A flat link that limits a cabinet door's opening swings about this pivot. The link is 4 mm thick and lies on a fixed steel tongue 2 mm thick; both have 6.3 mm holes. The pivot is put in from below and secured from above with a standard DIN 6799 clip, size 5, 0.7 mm thick. The door's bottom plate sweeps over the joint 3.5 mm above the link, so nothing may reach that high. When the open door is pushed against its stop, the link pulls sideways with 200 N. It must turn freely by hand, indoors, and come apart for repair. There is one in each of 600 cabinets a year.

A headed pin with a clip groove holds the joint, and comes apart without damage. I turn it from free-cutting steel bar in one chucking and zinc-plate it.

At 6 mm across it has 0.3 mm of play in the holes. The 200 N acts about 3 mm from the tongue's mid-plane, so bending is 600 / 21.2 = 28 MPa, and shear only 7 MPa. The groove lies above the link, outside the loaded length.

The head, 11 mm across and 1.5 mm thick, bears under the tongue. The groove starts 6.3 mm from it: 6 mm of metal and 0.3 mm of end play, so the link is never pinched. It is 0.75 mm wide and 5 mm across at its root, for the clip. The shank ends 8.3 mm from the head, which leaves 1.2 mm under the door's plate. A 0.4 mm chamfer at the tip helps it into the holes.

The part in OpenSCAD (millimetres):

```openscad
// Stay pin, drawn upside down: in the cabinet its head is below and its shank points up.
// z = 0 is the head's face that bears under the tongue.

$fn = 96;

deck_t = 2;
plate_t = 4;
end_play = 0.3;  // under a pin's clip
pin_d = 6;
pin_head_d = 11;
pin_head_t = 1.5;
pin_tip = 2;
pin_chamfer = 0.4;
groove_d = 5;
groove_w = 0.75;
stay_grip = deck_t + plate_t + end_play;

// Revolves a profile drawn in (radius, z).
module turned(points) {
    rotate_extrude() polygon(points);
}

module pin(grip, tip) {
    head_r = pin_head_d / 2;
    pin_r = pin_d / 2;
    groove_r = groove_d / 2;
    end = -grip - tip;

    turned([
        // tip
        [0, end],
        [pin_r - pin_chamfer, end],
        [pin_r, end + pin_chamfer],
        // groove
        [pin_r, -grip - groove_w],
        [groove_r, -grip - groove_w],
        [groove_r, -grip],
        [pin_r, -grip],
        // head
        [pin_r, 0],
        [head_r, 0],
        [head_r, pin_head_t - pin_chamfer],
        [head_r - pin_chamfer, pin_head_t],
        [0, pin_head_t]
    ]);
}

pin(stay_grip, pin_tip);
```
